Body of a laser welding head: it holds the mirrors in line and keeps dust out. 200 a year.

Datum, in mm: beam at x0 y0, tilt axis at z0.
- Tilt seat at x77: pilot 20, four M5 on circle 42, stop pin 6 at z−36.
- Collimator at z60: M24x1 at 47/16. Camera mount there: M4 at ±17/±20, view 11 at 0/0.
- Lens cell at z−63: M3 at ±18.5/±18.5, beam 26.
- Mirror holder against z52: M3 at ±10/0, pins 3 at ±(10/6).
- Two galvanometer clamps, M3 at ±10, pins 3 at ±(5.5/10): against y34 at x24, and against x65 at z−23. The first one's set screw is turned from below, through a plugged M4 hole at 28/16.
- Rear: M12 socket at x0 z30; hose arm, M4 at x36 and x58, z56, and x47 z−59.
- Left: M8 gas arm at z0.
- Two M5 water fittings, 4 bar.

Hoses pull 30 N.

Mirrors, lens and fibre must stay square to each other, so I mill one block of 6061-T6, 105 x 73 x 123 mm, and drill it from each side. It also carries heat to the cooling water.

It is hollowed from the front only. Through that opening the mirrors go in and can be turned while the pilot beam is watched, with the working beam locked off; a cover on four M3 screws shuts it. The room is 69 mm deep, so its corners have 8.5 mm radius for a stout cutter.

The walls follow their work. The one at the tilt seat is 12 mm: it gives the M5 screws their thread and holds the water channel, two 4.2 mm drillings that meet, with at least 3.5 mm of metal on either side. Top and bottom are 8 mm, the left 6 mm and the back 4 mm.

The back is too thin for the hose arm's threads. Its M4 screws therefore run into the edges of the top and bottom walls.

The model, in CadQuery:

```python
"""Head body."""

import math
import cadquery as cq

SIDES = (-1, 1)
PITCH = {3: 0.5, 4: 0.7}
CLEAR = {3: 3.4}
CORE = {3: 2.5, 4: 3.3, 5: 4.2}
SINK_D = {3: 6.2}
LEAD_IN = 0.5
DOWEL = 6
PIN = 3
PIN_SLIP = PIN + 0.03  # the reamed holes that the optics' pins slip into
STOP_PIN_R = 36
SEAT_CIRCLE = 42
PILOT_D = 20
BODY_X = (-28, 77)
BODY_Y = (-35, 38)
BODY_Z = (-63, 60)
ROOM_X, ROOM_BACK, ROOM_Z, ROOM_R = (-22, 65), 34, (-55, 52), 8.5
COVER_SCREWS = [(x, z) for x in (BODY_X[0] + 4.5, BODY_X[1] - 4.5) for z in (BODY_Z[0] + 4.5, BODY_Z[1] - 4.5)]
FIBRE_X = 47
FIBRE_Y = 16
TUBE_THREAD = 24
ARM_SCREWS = [(FIBRE_X - 11, BODY_Z[1] - 4), (FIBRE_X + 11, BODY_Z[1] - 4), (FIBRE_X, BODY_Z[0] + 4)]
GALVO_SET = 23
CLAMP_SCREWS = 10
SET_SCREW_X = 4
CLAMP_PINS = [(s * 5.5, s * CLAMP_SCREWS) for s in SIDES]
WEDGE_SCREWS = 10
WEDGE_PINS = [(s * WEDGE_SCREWS, s * 6) for s in SIDES]
CAMERA_SCREWS = [(i * 17, j * 20) for i in SIDES for j in SIDES]
CELL_SCREWS = [(i * 18.5, j * 18.5) for i in SIDES for j in SIDES]
FOCUS_D = 30
WATER_X, WATER_Y, WATER_Z = 71, -8, 40
PIPE_Y = 0

# The outer faces, with the axes that their points are given in
UP = cq.Workplane("XY", origin=(0, 0, BODY_Z[1]))  # x, y
DOWN = cq.Workplane("YX", origin=(0, 0, BODY_Z[0]))  # y, x
LEFT = cq.Workplane("ZY", origin=(BODY_X[0], 0, 0))  # z, y
RIGHT = cq.Workplane("YZ", origin=(BODY_X[1], 0, 0))  # y, z
FRONT = cq.Workplane("XZ", origin=(0, BODY_Y[0], 0))  # x, z
BACK = cq.Workplane("ZX", origin=(0, BODY_Y[1], 0))  # z, x


def block(xs, ys, zs):
    return cq.Workplane("XY", origin=(xs[0], ys[0], zs[0])).box(xs[1] - xs[0], ys[1] - ys[0], zs[1] - zs[0], centered=False)


def tap(body, face, points, thread, depth):
    """Blind threads, with the tap drill's run-on under them."""
    run_on = math.ceil(2 * PITCH[thread])
    return body.copyWorkplane(face).pushPoints(points).cboreHole(CORE[thread], thread, depth, depth + run_on)


GALVO_1_X, GALVO_2_Z = FIBRE_X - GALVO_SET, -GALVO_SET

top, bottom, right, left = BODY_Z[1] - ROOM_Z[1], ROOM_Z[0] - BODY_Z[0], BODY_X[1] - ROOM_X[1], ROOM_X[0] - BODY_X[0]
back = BODY_Y[1] - ROOM_BACK

optics_room = block(ROOM_X, (BODY_Y[0], ROOM_BACK), ROOM_Z).edges("|Y").fillet(ROOM_R)
body = block(BODY_X, BODY_Y, BODY_Z).cut(optics_room)
body = tap(body, FRONT, COVER_SCREWS, 3, 7)

body = (
    body.copyWorkplane(UP)
    .pushPoints([(FIBRE_X, FIBRE_Y)]).hole(TUBE_THREAD, top + 3)
    .pushPoints([(0, 0)]).hole(11, top)  # the camera's view
    .pushPoints([(s * WEDGE_SCREWS, 0) for s in SIDES]).cboreHole(CLEAR[3], SINK_D[3], 3.5, top)
    .pushPoints(CAMERA_SCREWS).hole(4, top + 3)
    .pushPoints(WEDGE_PINS).hole(PIN, top)  # the mirror holder's pins are pressed in here
)

body = (
    body.copyWorkplane(DOWN)
    .pushPoints([(0, 0)]).hole(FOCUS_D - 4, bottom)
    .pushPoints(CELL_SCREWS).hole(3, bottom + 5)
    # plugged; a key reaches the first galvanometer's set screw through it
    .pushPoints([(FIBRE_Y, GALVO_1_X + SET_SCREW_X)]).hole(4, bottom)
)

body = (
    body.copyWorkplane(RIGHT)
    .pushPoints([(0, 0)]).hole(PILOT_D, 2.5)
    .faces(">X").edges("%CIRCLE").chamfer(LEAD_IN)
    .copyWorkplane(RIGHT)
    .polarArray(SEAT_CIRCLE / 2, 45, 360, 4).hole(5, right)
    .pushPoints([(0, -STOP_PIN_R)]).hole(DOWEL, right)
    .pushPoints([(s * CLAMP_SCREWS, GALVO_2_Z) for s in SIDES]).cboreHole(CLEAR[3], SINK_D[3], 6, right)
    .pushPoints([(across, GALVO_2_Z + along) for along, across in CLAMP_PINS]).hole(PIN_SLIP, right)
)

body = (
    body.copyWorkplane(BACK)
    .pushPoints([(s * CLAMP_SCREWS, GALVO_1_X) for s in SIDES]).hole(CLEAR[3], back)
    .pushPoints([(across, GALVO_1_X + along) for along, across in CLAMP_PINS]).hole(PIN_SLIP, back)
    .pushPoints([(30, 0)]).hole(12, back)  # M12 socket for the galvanometers
)
body = tap(body, BACK, [(z, x) for x, z in ARM_SCREWS], 4, 9.5)

body = body.copyWorkplane(LEFT).pushPoints([(0, PIPE_Y)]).hole(8.2, left)

# cooling water runs through the thick wall
for face, port, depth in (
    (UP, (WATER_X, WATER_Y), BODY_Z[1] - WATER_Z),
    (BACK, (WATER_Z, WATER_X), BODY_Y[1] - WATER_Y),
):
    body = body.copyWorkplane(face).pushPoints([port]).cboreHole(CORE[5], 5, 7, depth + 5)

result = body
```
